This body turns on a robot's base and carries its shoulder. Datum: the turning axis at the underside; x forward, y left, z up, in mm.

- Below: reducer, pilot 284, sixteen M12 on 316. Above it, a 240 gear at z 44 to 66, in grease, a 125 x 13 bearing from z 74 and a 100 seal on an 80 cable sleeve, which comes up through the middle to z 108.
- Upright motor at y -150, z 110, reaching the gear: pilot 114.3, M12 on 200.
- Shoulder axis at x 300, z 275: reducer on y 150, pilot 320, twenty-four M12 on 348; a like motor on y -2.
- Shoulder stop: two 40 posts at x 298, z 53 and x 144, z 117, 50 kN.
- Turning stop: 32 pin below, x 228, 40 kN.
- Cable shelf at x -45, y 214, z 48; clamps at 218 radius, 160°, z 52, and at x -110, y -42, z 103; motor guard at x -33, y -244, z 88.

Shoulder torque: 9,000 Nm. Oily air; 120 a year.

Two reducers at right angles, two motors and a grease room have to keep their places under shock. One casting does that with fewer joints than a weldment, and 120 a year pay for the pattern. Ductile iron takes the blows of both stops without cracking.

The lower part is a disc, hollow underneath, that closes over the gear; its roof is 16 mm thick. Bearing and seal sit in its middle, bored from below like the reducer's pilot. A cheek rises from the disc to a heavy ring round the shoulder reducer, with about 26 mm of iron outside the pilot. The 24 screws share 9,000 / (24 x 0.174) = 2.2 kN each, which friction carries.

Each stop post stands 40 mm deep in a 64 mm boss, and the turning stop's pin 30 mm deep in a solid pad, so their screws see no side load.

Pockets in the cheek save weight. All seats are milled from four sides, and the rest is painted.

CAD program (FreeCAD, mm):

```python
"""Turret. Here z counts from the underside of the robot's base, so the brief's datum lies at z = 290. J1 is the turning axis, J2 the shoulder's."""

import math

import FreeCAD as App
import Part
from FreeCAD import Vector

X, Y, Z = Vector(1, 0, 0), Vector(0, 1, 0), Vector(0, 0, 1)
ORIGIN, DRILL_POINT = Vector(0, 0, 0), 140


class Holes:
    def __init__(self, points, way, d, depth, kind="through", sink=None, tip=DRILL_POINT):
        self.points, self.way, self.d, self.depth = points, way, d, depth
        self.kind, self.sink, self.tip = kind, sink, tip


def polar(radius, angle):
    return radius * math.cos(math.radians(angle)), radius * math.sin(math.radians(angle))


def leaning(angle, rise):
    """The way out of a cone about z: toward that angle, and so many degrees up."""
    out, height = polar(1, rise)
    return Vector(*polar(out, angle), height)


def spots(centre, way, offsets):
    """Points on the face square to way; an offset counts along the two other axes in the order x, y, z."""
    u, v = [axis for axis in (X, Y, Z) if abs(axis.dot(way)) < 0.5]
    return [centre + u * a + v * b for a, b in offsets]


def circle(d, count, start=0.0):
    return [polar(d / 2, start + 360 * k / count) for k in range(count)]


def corners(a, b):
    return [(a, b), (-a, b), (-a, -b), (a, -b)]


def holes(centre, way, offsets, *sizes):
    return Holes(spots(centre, way, offsets), way, *sizes)


def seat(centre, way, d, depth):
    return Holes([centre], way, d, depth, "seat" if depth else "face")


def zero_hole(centre, way, radius):
    """One of the two reamed holes beside a joint: a two-pin gauge enters both only with the axis at zero"""
    return Holes([centre + way * radius], way, 4, 5, "ream", tip=118)


def sunk(seats, d, depth, kind="tap"):
    """Holes in the floors of seats."""
    return Holes([p - seats.way * seats.depth for p in seats.points], seats.way, d, depth, kind)


SHOULDER_OUT = 300
SHOULDER_UP = 565
DRAFT = 1.5
STOCK = 3
LEAD_IN = 0.8
TIGHT = 0.01
PITCH = {6: 1.0, 8: 1.25, 12: 1.75, 16: 2.0}
TAP_DRILL = {6: 5.0, 8: 6.8, 12: 10.2, 16: 14.0}
SERVO_PILOT, SERVO_CIRCLE, SERVO_SEAL = 114.3, 200, 130
GROOVE_WIDTH, GROOVE_DEPTH = 3, 1.5  # O-rings in faces are squeezed 25%
J1_REDUCER_PILOT = 284  # hollow, RV-200C size
J2_REDUCER_PILOT = 320  # RV-450E size
J1_CASE = circle(316, 16, 11.25)
J2_CASE = circle(348, 24, 7.5)
B6820_OUTSIDE, B6820_WIDTH = 125, 13
HOLDER_BOLTS = [(-40, 0), (40, 0)]
J1_FLANGE = 290
STOP_PIN = 32
STOP_SEAT = 30
POST = 40
J1_ZERO_WAY = Vector(*polar(1, 45))
TURRET_TOP, J1_MOTOR, J2_FACE, J2_MOTOR_FACE, TURRET_PARTING = 385, Vector(0, -150, 400), 150, -2, 8
SHOULDER = Vector(SHOULDER_OUT, 0, SHOULDER_UP)
TURRET_DISC = [(0, J1_FLANGE - STOCK), (206, J1_FLANGE - STOCK), (206, 320, 8), (194, 338, 8), (190, TURRET_TOP, 16), (72, TURRET_TOP, 4), (66, 398), (0, 398)]
TURRET_GEAR_ROOM = [(0, 250), (138, 250), (138, 324), (174, 332, 6), (174, 369, 10), (76, 369), (72, 363), (42, 363), (42, 440), (0, 440)]  # grease room of the J1 gears
TURRET_CHEEK = [(300, 565, 172), (92, 520, 36), (84, 356, 30), (215, 332, 42), (300, 400, 50)]
TURRET_RING = [(0, 70), (168, 70), (188, 100, 10), (186, J2_FACE + STOCK), (0, J2_FACE + STOCK)]
TURRET_J2_ROOM = [(0, -60), (51, -60), (53, 8), (53, 26), (118, 26), (126, 18), (154, 18, 12), (154, 200), (0, 200)]  # grease room of the J2 reducer
TURRET_POCKETS = [([(250, 560, 100), (92, 520, 20), (90, 418, 18), (250, 418, 18)], 70), ([(270, 450, 20), (212, 450, 20), (214, 342, 22), (268, 385, 22)], 68)]
TURRET_WALL, TURRET_WALL_Y = [(110, 515, 10), (-84, 512, 12), (-116, 468, 10), (-116, 362, 10), (110, 362, 10)], (122, 138)
J2_STOP_SPAN = (-151.5, -73.5)
J2_POSTS = [polar(222, sum(J2_STOP_SPAN) / 2 + side * 22) for side in (-1, 1)]
J1_PIN, HOLDER_ANGLE, HOLDER_BOSS, HOLDER_Z, SHELF_PAD = Vector(228, 0, J1_FLANGE), 160, 218, 342, Vector(-45, 214, 338)
HOLDER_WAY = Vector(*polar(1, HOLDER_ANGLE))
J1_SEAL, J1_SEAL_Z, J1_BEARING_Z = (80, 100, 10), 380, 364  # lip seal on the cable sleeve, and the centre gear's upper bearing
TURRET_CASE_TAPS = holes(Z * J1_FLANGE, -Z, J1_CASE, 12, 24, "tap")
TURRET_PIN_SEAT = seat(J1_PIN, -Z, STOP_PIN, STOP_SEAT)
TURRET_PIN_TAP = sunk(TURRET_PIN_SEAT, 8, 14)
TURRET_J1_MOTOR_TAPS = holes(J1_MOTOR, Z, circle(SERVO_CIRCLE, 4, 45), 12, 20, "tap")
TURRET_J2_TAPS = holes(SHOULDER + Y * J2_FACE, Y, J2_CASE, 12, 24, "tap")
STOP_BOSS, TURRET_STOP_SEATS = 64, holes(SHOULDER + Y * J2_FACE, Y, J2_POSTS, POST, 40, "seat")  # two hollow posts dowel the block
TURRET_STOP_TAPS = sunk(TURRET_STOP_SEATS, 16, 30)
TURRET_SPARE_TAP = Holes([Vector(*polar(200.8, 135), 328)], leaning(135, 34), 8, 12, "tap")  # for a clip of the user's cables
J2_ZERO_WAY = App.Rotation(Y, 15).multVec(X)
TURRET_ZEROS = [zero_hole(Z * 304, -J1_ZERO_WAY, 206), zero_hole(SHOULDER + Y * 138, J2_ZERO_WAY, 187)]
TURRET_SHELF_TAPS = holes(SHELF_PAD, Y, [(-25, 0), (25, 0)], 8, 14, "tap")
TURRET_J2_MOTOR_TAPS = holes(SHOULDER + Y * J2_MOTOR_FACE, -Y, circle(SERVO_CIRCLE, 4, 45), 12, 20, "tap")
TURRET_GUARD_TAPS = holes(Vector(-33, -244, 378), -Y, [(-22, 0), (22, 0)], 8, 16, "tap")
TURRET_HOLDER_TAPS = Holes([HOLDER_WAY * HOLDER_BOSS + Z * (HOLDER_Z + z) for z, _ in HOLDER_BOLTS], HOLDER_WAY, 6, 10, "tap")
TURRET_BRANCH_TAP = holes(Z * (TURRET_TOP + 8), Z, [(-110, -42)], 8, 14, "tap")
TURRET_GREASE = [holes(Z * TURRET_TOP, Z, [(-110, 40), (0, 100)], 10, 17, "tap through"), holes(SHOULDER + Y * J2_MOTOR_FACE, -Y, [(0, -105), (0, 105)], 10, 29, "tap through", (20, 2))]
TURRET_UNDER_SEATS = [seat(Z * J1_FLANGE, -Z, J1_REDUCER_PILOT, 38), seat(Z * (J1_BEARING_Z - 1), -Z, B6820_OUTSIDE - 3 * TIGHT, B6820_WIDTH + 1),
                      Holes([Z * (J1_BEARING_Z + B6820_WIDTH)], -Z, 119, 2), seat(Z * (J1_SEAL_Z - 1), -Z, J1_SEAL[1], J1_SEAL[2] + 1)]  # the shoulder bears on the outer ring only
TURRET_MOTOR_SEAT = seat(J1_MOTOR, Z, SERVO_PILOT, 6)
TURRET_J2_SEATS = [seat(SHOULDER + Y * J2_FACE, Y, J2_REDUCER_PILOT, 48), seat(SHOULDER + Y * J2_MOTOR_FACE, -Y, 262, 0), seat(SHOULDER + Y * J2_MOTOR_FACE, -Y, SERVO_PILOT, 6)]


def outline(points):
    """A face in the xz plane through corners (u, v), rounded where a corner is (u, v, radius)."""
    tips = [Vector(p[0], 0, p[1]) for p in points]
    bends = []
    for k, p in enumerate(points):
        tip = tips[k]
        if len(p) == 3:
            back = (tips[k - 1] - tip).normalize()
            ahead = (tips[(k + 1) % len(tips)] - tip).normalize()
            half = back.getAngle(ahead) / 2
            reach = p[2] / math.tan(half)
            middle = tip + (back + ahead).normalize() * (p[2] / math.sin(half) - p[2])
            bends.append((tip + back * reach, middle, tip + ahead * reach))
        else:
            bends.append((tip,))
    edges = []
    for k, bend in enumerate(bends):
        edges.append(Part.LineSegment(bends[k - 1][-1], bend[0]).toShape())
        if len(bend) == 3:
            edges.append(Part.Arc(*bend).toShape())
    return Part.Face(Part.Wire(edges))


def band(circles, inset=0.0):
    """The wire of a band drawn round circles (u, v, radius)."""
    ring = [(Vector(u, v, 0), r - inset) for u, v, r in circles]
    pairs = list(zip(ring, ring[1:] + ring[:1]))
    normals = [math.degrees(math.atan2((b - a).y, (b - a).x) - math.acos((r - s) / (b - a).Length)) for (a, r), (b, s) in pairs]
    edges = []
    for k, ((a, r), (b, s)) in enumerate(pairs):
        start = normals[k - 1]
        edges.append(Part.makeCircle(r, a, Z, start, start + (normals[k] - start) % 360))
        edges.append(Part.LineSegment(a + Vector(*polar(r, normals[k])), b + Vector(*polar(s, normals[k]))).toShape())
    return Part.Wire(edges)


def side_view(wire, y):
    """The wire stood up at that y, with u along x and v along z."""
    return wire.transformed(App.Placement(Y * y, App.Rotation(X, 90)).toMatrix())


def spin(profile, centre=ORIGIN, way=Z, seam=0):
    """Revolves a profile (radius, height) about the line through centre along way; seam turns the start to where other parts cover it."""
    place = App.Placement(centre, App.Rotation(Z, way) * App.Rotation(Z, seam))
    return outline(profile).revolve(ORIGIN, Z, 360).transformed(place.toMatrix())


def block(xs, ys, zs, radius=0.0, along=None):
    """A box between limits, with the edges along one axis rounded."""
    box = Part.makeBox(xs[1] - xs[0], ys[1] - ys[0], zs[1] - zs[0], Vector(xs[0], ys[0], zs[0]))
    if radius:
        box = box.makeFillet(radius, [e for e in box.Edges if abs(e.tangentAt(e.FirstParameter).dot(along)) > 0.5])
    return box


def pad(circles, y, height, edge=0.0):
    """A cast pad: the band drawn from y along the y axis with draft, its far edge rounded."""
    far = y + height
    inset = abs(height) * math.tan(math.radians(DRAFT))
    drawn = Part.makeLoft([side_view(band(circles), y), side_view(band(circles, inset), far)], True, True)
    if edge:
        drawn = drawn.makeFillet(edge, [e for e in drawn.Edges if all(abs(v.Y - far) < 1e-4 for v in e.Vertexes)])
    return drawn


def boss(centre, way, d, height):
    """A round cast boss with its face at centre, widening toward its root."""
    return spin([(0, 0), (d / 2, 0), (d / 2 + height * 0.06, -height), (0, -height)], centre, way)


def hole_profile(h):
    """Half the section of a hole; a blind one ends in its drill's point."""
    r, above = h.d / 2, 2 * STOCK + 2

    def point(d, depth):
        return [(d / 2, -depth), (0, -depth - d / 2 / math.tan(math.radians(h.tip / 2)))]

    if h.kind == "face":
        return [(0, above), (r, above), (r, 0), (0, 0)]
    if h.kind == "seat":
        return [(0, 0), (r + LEAD_IN, 0), (r, -LEAD_IN), (r, -h.depth), (0, -h.depth)]
    mouth = [(0, above), (h.sink[0] / 2, above), (h.sink[0] / 2, -h.sink[1]), (r, -h.sink[1])] if h.sink else [(0, 0), (r, 0)]
    if h.kind == "tap":
        return mouth + [(r, -h.depth), (TAP_DRILL[h.d] / 2, -h.depth)] + point(TAP_DRILL[h.d], h.depth + 2 * PITCH[h.d])
    return mouth + (point(h.d, h.depth + 0.6) if h.kind == "ream" else [(r, -h.depth), (0, -h.depth)])


def drill(part, *patterns):
    return part.cut([spin(hole_profile(h), p, h.way) for h in patterns for p in h.points])


def motor_grooves(part, seal, *seats):
    """The groove of an O-ring in the face round each seat of a motor."""
    near, far = (seal - GROOVE_WIDTH) / 2, (seal + GROOVE_WIDTH) / 2
    groove = [(near, -GROOVE_DEPTH), (far, -GROOVE_DEPTH), (far, 0), (near, 0)]
    return part.cut([spin(groove, p, h.way) for h in seats for p in h.points])


def turret_casting():
    """Disc over the J1 gears, with the J1 motor's pad and the cheek that carries the J2 reducer."""
    motor_pad = [band([(*c, 16) for c in corners(half, half)]).translated(Vector(J1_MOTOR.x, J1_MOTOR.y, z))
                 for z, half in ((318, 38), (364, 78), (J1_MOTOR.z, 78))]
    outside = spin(TURRET_DISC, seam=8)
    for part in [
        pad(TURRET_CHEEK, TURRET_PARTING, J2_FACE - 8 - TURRET_PARTING, 10),
        pad(TURRET_CHEEK, TURRET_PARTING, -6, 4),
        spin(TURRET_RING, SHOULDER, Y, seam=112),
        boss(SHOULDER + Y * (J2_MOTOR_FACE - STOCK), -Y, 252, 12),
        *[boss(p + Y * STOCK, Y, STOP_BOSS, J2_FACE + STOCK - TURRET_PARTING) for p in TURRET_STOP_SEATS.points],
        boss(TURRET_BRANCH_TAP.points[0], Z, 26, 12),
        pad(TURRET_WALL, TURRET_WALL_Y[0], TURRET_WALL_Y[1] - TURRET_WALL_Y[0]),
        Part.makeLoft(motor_pad, True, True),
        block((SHELF_PAD.x - 40, SHELF_PAD.x + 40), (160, SHELF_PAD.y), (322, 356), 8, Y),
        block((170, HOLDER_BOSS), (-18, 18), (J1_FLANGE + 1, 393), 8, X).rotated(ORIGIN, Z, HOLDER_ANGLE),
        block((180, J1_PIN.x + 30), (-32, 32), (J1_FLANGE - STOCK, 345), 22, Z),
    ]:
        outside = outside.fuse(part)

    room = spin(TURRET_GEAR_ROOM, seam=-90)
    for part in [
        spin([(0, -72), (42, -72, 4), (42, 40), (0, 40)], J1_MOTOR, seam=90),
        spin(TURRET_J2_ROOM, SHOULDER, Y),
        *[pad(pocket, 28, depth, 8) for pocket, depth in TURRET_POCKETS],
    ]:
        room = room.fuse(part)
    room = room.cut(Part.makeCylinder(20, 130, TURRET_STOP_SEATS.points[0], -Y))
    return outside.cut(room)


turret = turret_casting()
turret = turret.cut(block((-300, 300), (-300, 300), (J1_FLANGE - 10, J1_FLANGE)))
turret = drill(turret, seat(SHOULDER + Y * J2_FACE, Y, 380, 0), Holes(TURRET_STOP_SEATS.points, Y, STOP_BOSS + 6, 0, "face"))
turret = drill(turret, *TURRET_UNDER_SEATS, TURRET_MOTOR_SEAT, *TURRET_J2_SEATS, TURRET_PIN_SEAT, TURRET_STOP_SEATS, *TURRET_ZEROS)
turret = drill(turret, TURRET_CASE_TAPS, TURRET_PIN_TAP, TURRET_J1_MOTOR_TAPS, TURRET_J2_TAPS, TURRET_STOP_TAPS, TURRET_SHELF_TAPS)
turret = drill(turret, TURRET_J2_MOTOR_TAPS, TURRET_GUARD_TAPS, TURRET_HOLDER_TAPS, TURRET_BRANCH_TAP, TURRET_SPARE_TAP, *TURRET_GREASE)
turret = motor_grooves(turret, SERVO_SEAL, TURRET_MOTOR_SEAT, TURRET_J2_SEATS[2])

result = turret.removeSplitter()
Part.show(result)
```
